We need the outer length of a folding rotor arm for a spraying aircraft. It carries a power unit at its free end and the leads inside.

Distances are from the inner end.

- Inner end: stands against a shoulder in a socket of 30.2 mm bore, 30 mm deep, and is bonded there. Four 3.2 mm rivets at 22 mm, spaced 90 degrees, one of them on top.
- Power unit: clamps on a 30 mm round outside over the free end, which lies at 212 mm. An M4 screw on top, at 197 mm, keys it. Its thread is in an aluminium insert, 14 mm long and 0.2 mm smaller than the bore, which is bonded in there, backs the wall under the clamp and holds the connector.
- Inside: a connector with an 18 mm flange enters from the free end; two 4.5 mm leads and one of 2 mm run the full length.
- Load: 120 N upward at 232 mm, 3 N m of motor torque about the upright axis.
- The open end is handled with bare hands. Spray, washing, knocks in a van.
- Six on each aircraft, 400 aircraft a year.

The clamp fixes the outside at 30 mm, which leaves the wall and the material to choose. The worst bending is at the socket's mouth, 30 mm from the inner end: 120 N x 202 mm = 24 N m.

A drawn 6061-T6 tube with a 1.5 mm wall has a section modulus of 912 mm³, so the stress is 27 MPa, about a tenth of yield. I keep the rest for knocks and for the clamp's squeeze. The 27 mm bore passes the 18 mm flange and the leads freely.

It is sawn to 212 mm and drilled in a jig: four 3.3 mm holes for the rivets and one of 4.5 mm for the M4 screw. The rivet holes lie inside the bonded socket, where the socket shares the load.

The tube is tumbled after drilling, because hands and leads meet its open end, and then anodised against spray.

The model, in FreeCAD:

```python
"""Outer tube."""

import math
import FreeCAD as App
import Part
from FreeCAD import Vector

TUBE_D, TUBE_BORE = 30, 27
FOLD_R = 382
TIP_R = 615
M4_CLEAR = 4.5
TONGUE_SEAT = 21
RIVET_X = 43
RIVET_HOLE = 3.3
TIP_SCREW_R = 600


def sin(a):
    return math.sin(math.radians(a))


def cos(a):
    return math.cos(math.radians(a))


def polar(r, angle):
    return (r * cos(angle), r * sin(angle))


def bores(places, d, depth):
    """Cylinders that start at each place and go in against its z."""
    return [Part.makeCylinder(d / 2, depth, point, -way) for point, way in places]


def round_the_arm(x, r):
    return [(Vector(x, *polar(r, a)), Vector(0, *polar(1, a))) for a in range(0, 360, 90)]


def tube(d, bore, length):
    along = Vector(1, 0, 0)
    stock = Part.makeCylinder(d / 2, length, Vector(0, 0, 0), along)
    return stock.cut(Part.makeCylinder(bore / 2, length, Vector(0, 0, 0), along))


OUTER_L = TIP_R - FOLD_R - TONGUE_SEAT
OUTER_HOLES = round_the_arm(RIVET_X - TONGUE_SEAT, TUBE_D / 2)
TIP_HOLE = (Vector(TIP_SCREW_R - FOLD_R - TONGUE_SEAT, 0, TUBE_D / 2), Vector(0, 0, 1))

arm = tube(TUBE_D, TUBE_BORE, OUTER_L)
arm = arm.cut(bores(OUTER_HOLES, RIVET_HOLE, 3) + bores([TIP_HOLE], M4_CLEAR, 3))

result = arm
Part.show(result)
```
